A toggle's centre pin, 2.96 mm in diameter, must run straight along a gripper's axis for 15 mm at up to 150 cycles a minute. One of these parts at each end of the pin guides it in a steel side plate's groove, 7 mm wide and 1.2 mm deep, with its edges broken by 0.3 mm and straight flanks 23 mm long. From the mechanism's middle plane, the outermost link with its play reaches to 5.64 mm, the plate's inner face is at 8 mm and the groove's floor at 9.2 mm. Each part takes up to 182 N sideways and should also keep the links from wandering along the pin. Grease is renewed rarely, if ever; 10,000 parts a year are needed.

Rare greasing points to sintered bronze, whose pores hold lubricant, and a plain block with one hole is easy to press.

The flanks are straight for 23 mm and the pin travels 15 mm, so the shoe can be 8 mm long. At 6.92 mm wide it has 0.08 mm of play in the groove.

It is 3.5 mm thick, which fills the space from the links to within 0.06 mm of the groove's floor, so it holds the links in place as well. The groove's broken edge leaves 0.84 mm of flank in contact. With 0.5 mm corner radii the bearing length is 7 mm, so 182 N gives 182 / (7 × 0.84) = 31 MPa. That is the shoe's most heavily loaded face and needs a life test.

The hole is pressed with the block and sized to 3 mm, as a reamer would smear its pores shut. Lead-ins on both faces help it onto the pin and let it go in either way up.

The model, in CadQuery:

```python
"""Guide shoe, centred on the origin; in the gripper its middle lies 7.39 mm from the mechanism's middle plane."""

import cadquery as cq

BREAK = 0.3
GUIDE_W = 7
PIN_HOLE = 3
SHOE_L, SHOE_W, SHOE_T, SHOE_CORNER = 8, GUIDE_W - 0.08, 3.5, 0.5  # the shoes also keep the links on the centre pin

result = (
    cq.Workplane("XY")
    .box(SHOE_L, SHOE_W, SHOE_T)
    .edges("|Z")
    .fillet(SHOE_CORNER)
    .faces("<Z")
    .workplane()
    .cskHole(PIN_HOLE, PIN_HOLE + 2 * BREAK, 90)
    .faces(">Z")
    .workplane()
    .cskHole(PIN_HOLE, PIN_HOLE + 2 * BREAK, 90)
)
```
